This piece joins a prosthesis's elbow to its turning forearm. Datum on the elbow axis: y along it, z along the forearm.

- Fork: cheeks with inner faces at y = ±15.5, reaching 23 mm from the axis, with bearings whose inner rings are 12.5 mm wide outside. An 8 mm shaft, fixed to this piece, has a flat at y = 0.
- Actuator: a 20 mm rod with a 6 mm bolt at x = 46, z = 42; 300 N either way.
- Forearm shaft on the z axis: bearings 21 x 5 at z = 52 to 57 and 19 x 5 at z = 11 to 16. The forearm turns above z = 61.
- Bearing retainer: a 2.3 mm plate on z = 57, with two 2.9 mm tapping screws at x = 16, y = ±15. It keeps a pull on the forearm from drawing the upper bearing out.
- Servo: shaft at x = −25.2, y = 10.2, top at z = 60, case 40 x 20 x 37, running from y = 20.2 to −19.8. It gets warm.
- A 4 mm stop pin at x = 26, y = −15 stands up to z = 66.

Elbow travel is −4 to 103 degrees. Two a year, indoors.

One printed block holds everything, so the two axes stay true to each other. PETG stands the warm servo better than PLA. It is printed on its top face; the bearing seats are then bored in one set-up and the shaft's hole is reamed.

The rod's bolt sits on a 62 mm crank, so 300 N makes 18.7 N m. Over bearings 41 mm apart that is 456 N, or 456 / (19 × 5) = 4.8 MPa on the smaller seat. The upper seat is 20.97 mm, a press fit; the lower is 19.02 mm, so that ring can float.

The rod runs in a 21 mm slot. The thinner bolt cheek is 3.8 mm: 150 / (6 × 3.8) = 6.6 MPa.

At the elbow a 29 mm hub fits between the cheeks. Bosses of 12 mm reach toward the bearings, so they can touch only the inner rings. An M4 insert in the hub's underside takes the shaft's set screw.

The model, in CadQuery:

```python
"""Elbow knuckle."""

import math
import cadquery as cq

TAP_PILOT = 2.3
M4_CLEAR = 4.5
PUSH, SLIDE = 0.2, 0.3  # play a side between prints
INSERT_HOLES = {3: 4, 4: 5.6, 6: 8}  # for heat-set inserts, by thread
RING_GRIP, RING_PLAY = 0.03, 0.02  # a bored bearing seat under size, and over size for a ring that slips in
CHEEK_Y, TONGUE_Y, CLEVIS_Y, BOSS_Y = 15.5, 14.5, 22.5, 24
ELBOW_SHAFT_D = 8
RAM_ROD = 20
KNUCKLE_TOP = 60
KNUCKLE_ROWS = ((20, -43, 40, -25, 25, 5), (38, -43, 42, -32, 32, 4), (50, -43, 42, -36, 36, 3.6), (KNUCKLE_TOP, -42, 42, -36, 36, 3.6))
KNUCKLE_CREASE = ((4, 19), (-9, 61))
TONGUE_SIDE = ((-42, 24), (-39, 8), (-38, -5), (-32, -10), (-25, -7), (-8, -12), (13, -9), (44, 30), (-20, 30))
HUB_R, FORK_TIP_R = 16, 24
ROD_PIN, ROD_BOSS_R, ROD_SEAT, ROD_SHOULDER = (46, 42), 14, 15.5, 30
ROD_NUT = ROD_SHOULDER - ROD_SEAT
MODULE = 0.8
PINION_TEETH = 24
WHEEL_TEETH = 44
GEAR_CENTRES = MODULE * (PINION_TEETH + WHEEL_TEETH) / 2
PINION_ANGLE = 158
LOWER_BEARING_Z = 11
UPPER_BEARING_Z = 52
UPPER_BEARING = (12, 21, 5)
LOWER_BEARING = (10, 19, 5)
RETAINER_SCREWS = ((16, 15), (16, -15))
ROLL_STOP, ROLL_STOP_R, ROLL_STOP_ANGLE, ROLL_STOP_RISE = (4, 16), 30, -30, 6  # a pin in the knuckle, in a curved slot of the forearm
SERVO_X = (-10, 30)
SERVO_W = 20
SERVO_H = 37
SERVO_TAB_Z = -10
SERVO_TAB_L = 7
SERVO_HOLES = [(x, y) for x in (-14, 34) for y in (-5, 5)]  # 48 x 10
SERVO_BOOT = (2, 5.6, 4)
LEAD_WAY = 3.6


def polar(r, angle):
    return r * math.cos(math.radians(angle)), r * math.sin(math.radians(angle))


def rod(at, d, length):
    """A round bar along y, centred on a point in x and z."""
    return cq.Workplane("XZ").center(*at).circle(d / 2).extrude(length / 2, both=True)


def bore(at, d, depth, lead):
    """A round hole downwards, with a lead-in or countersink of that width."""
    r = d / 2
    profile = [(0, 0), (r + lead, 0), (r, -lead), (r, -depth), (0, -depth)]
    return cq.Workplane("XZ", origin=at).polyline(profile).close().revolve(360, (0, 0), (0, 1))


def slab(x, width, z):
    """A box between two x and two z, centred on y."""
    return cq.Workplane("XY").box(x[1] - x[0], width, z[1] - z[0]).translate((sum(x) / 2, 0, sum(z) / 2))


def prism(points, half):
    """An outline in x and z, drawn out to both sides."""
    return cq.Workplane("XZ").polyline(points).close().extrude(half, both=True)


def section(z, x0, x1, y0, y1, n):
    """A rounded outline across z. n: 2 is an ellipse, 6 nearly square."""
    x, y, edges = (x0 + x1) / 2, (y0 + y1) / 2, []
    for high in (y1 - y, y0 - y):
        turns = [k * math.pi / 400 for k in range(401)]
        fine = [cq.Vector(x + (x1 - x) * math.copysign(abs(math.cos(t)) ** (2 / n), math.cos(t)), y + high * (math.sin(t) ** (2 / n) if 0 < k < 400 else 0), z) for k, t in enumerate(turns)]
        run = [0]
        for a, b in zip(fine, fine[1:]):
            run.append(run[-1] + (b - a).Length)
        points = [fine[0]]
        for k in range(1, 12):
            s = run[-1] * k / 12
            i = sum(r <= s for r in run) - 1
            points.append(fine[i] + (fine[i + 1] - fine[i]) * ((s - run[i]) / (run[i + 1] - run[i])))
        points.append(fine[-1])
        ways = [cq.Vector(0, math.copysign(run[-1] / 12, way * high), 0) for way in (1, -1)]
        edges.append(cq.Edge.makeSpline(points, tangents=ways, parameters=list(range(13)), scale=False))
    return cq.Wire.assembleEdges(edges)


def even(rows, count):
    """Rows at even steps, on curves that pass through the given ones and never overshoot them."""
    steps = [math.hypot(b[0] - a[0], max(abs(v - u) for u, v in zip(a[1:5], b[1:5]))) for a, b in zip(rows, rows[1:])]
    rates = [[(v - u) / h for u, v in zip(a, b)] for a, b, h in zip(rows, rows[1:], steps)]
    slopes = [rates[0], *([2 * p * q / (p + q) if p * q > 0 else 0 for p, q in zip(a, b)] for a, b in zip(rates, rates[1:])), rates[-1]]
    out = []
    for i in range(count):
        s, k = i * sum(steps) / (count - 1), 0
        while k < len(steps) - 1 and s > steps[k]:
            s, k = s - steps[k], k + 1
        t, h = s / steps[k], steps[k]
        out.append([(1 + 2 * t) * (1 - t) ** 2 * a + t * (1 - t) ** 2 * h * p + t * t * (3 - 2 * t) * b + t * t * (t - 1) * h * q for a, b, p, q in zip(rows[k], rows[k + 1], slopes[k], slopes[k + 1])])
    return out


def body(rows, count):
    """A smooth solid through rows (z, x0, x1, y0, y1, n)."""
    return cq.Workplane(obj=cq.Solid.makeLoft([section(*r) for r in even(rows, count)]))


def servo_pocket():
    """In the servo's frame: its case, tabs and screws; its boot and lead slide down the slots as it goes in."""
    floor = -SERVO_H - 0.5
    return (
        slab((SERVO_X[0] - SLIDE, SERVO_X[1] + SLIDE), SERVO_W + 2 * SLIDE, (floor, 1))
        .union(slab((SERVO_X[0] - SERVO_TAB_L - SLIDE, SERVO_X[1] + SERVO_TAB_L + SLIDE), SERVO_W - 1, (SERVO_TAB_Z, 1)))
        .union(slab((SERVO_X[0] - SERVO_BOOT[0] - 2 * SLIDE, 0), SERVO_BOOT[1] + 2 * SLIDE, (floor, 1)))
        .union(slab((SERVO_X[0] - 20, 0), LEAD_WAY, (floor, 1)))
        .union(cq.Workplane("XY", origin=(0, 0, SERVO_TAB_Z)).pushPoints(SERVO_HOLES).circle(TAP_PILOT / 2).extrude(-9))
    )


(x0, z0), (x1, z1) = KNUCKLE_CREASE
pin_x, pin_z = ROD_PIN

part = body(KNUCKLE_ROWS, 8)
for side in (-1, 1):
    part = part.cut(
        cq.Workplane("XZ")
        .workplane(offset=side * CLEVIS_Y)
        .polyline([(x0, z0), (70, z0), (70, z1), (x1, z1)])
        .close()
        .extrude(side * (50 - CLEVIS_Y))
    )
part = (
    part.cut(prism([(22, 19), (60, 19), (60, 32)], 30))
    .union(prism([(20, 24), (pin_x, pin_z - ROD_BOSS_R + 1), (pin_x, pin_z + ROD_BOSS_R - 1), (36, KNUCKLE_TOP - 1), (20, KNUCKLE_TOP - 1)], CLEVIS_Y))
    .union(rod(ROD_PIN, 2 * ROD_BOSS_R, 2 * BOSS_Y))
    .cut(rod((0, 0), 2 * FORK_TIP_R, 100))
    .union(prism(TONGUE_SIDE, TONGUE_Y).edges("|Y").fillet(3))
    .union(rod((0, 0), 2 * HUB_R, 2 * TONGUE_Y))
    .union(rod((0, 0), 12, 2 * (CHEEK_Y - SLIDE)))  # stops on the inner rings
    .cut(rod((0, 0), ELBOW_SHAFT_D, 2 * CHEEK_Y))
    .cut(cq.Workplane("XY", origin=(0, 0, -HUB_R - 1)).circle(INSERT_HOLES[4] / 2).extrude(HUB_R - 5))
    .cut(cq.Workplane("XY", origin=(0, 0, -7)).circle(M4_CLEAR / 2).extrude(5))
)

# clevis for the actuator's rod
part = (
    part.cut(slab((pin_x - 14.5, 70), RAM_ROD + 1, (0, pin_z + 15)))
    .cut(rod(ROD_PIN, 6.3, 2 * BOSS_Y))
    .cut(cq.Workplane("XZ", origin=(pin_x, -ROD_SEAT, pin_z)).circle(11 / 2).extrude(10))
    .cut(cq.Workplane("XZ", origin=(pin_x, ROD_NUT - PUSH, pin_z)).polygon(6, 2 * 8.3 / math.sqrt(3)).extrude(ROD_NUT - PUSH - 30))
)

# the 6801 is pressed to its shoulder and the 6800 floats; roll servo and stop
seat_top = UPPER_BEARING_Z + 5
retainer = (
    cq.Workplane("XY", origin=(RETAINER_SCREWS[0][0] - 4, 0, seat_top))
    .rect(18 + 2 * SLIDE, 2 * RETAINER_SCREWS[0][1] + 10 + 2 * SLIDE)
    .extrude(4)
    .edges("|Z")
    .fillet(5)
    .union(cq.Workplane("XY", origin=(0, 0, seat_top)).circle(12.3 + SLIDE).extrude(4))
)
part = (
    part.cut(bore((0, 0, seat_top), UPPER_BEARING[1] - RING_GRIP, 5, 0.4))
    .cut(cq.Workplane("XY", origin=(0, 0, UPPER_BEARING_Z)).circle(LOWER_BEARING[1] / 2 + SLIDE).extrude(-(UPPER_BEARING_Z - LOWER_BEARING_Z - 6)))
    .cut(bore((0, 0, LOWER_BEARING_Z + 6), LOWER_BEARING[1] + RING_PLAY, 7.5, SLIDE - RING_PLAY / 2))
    .cut(retainer)
    .cut(cq.Workplane("XY", origin=(0, 0, seat_top)).pushPoints(RETAINER_SCREWS).circle(TAP_PILOT / 2).extrude(-9))
    .cut(servo_pocket().rotate((0, 0, 0), (0, 0, 1), -90).translate((*polar(GEAR_CENTRES, PINION_ANGLE), KNUCKLE_TOP)))
    .cut(bore((*polar(ROLL_STOP_R, ROLL_STOP_ANGLE), KNUCKLE_TOP), ROLL_STOP[0], ROLL_STOP[1] - ROLL_STOP_RISE, 0.4))
)

result = part
```
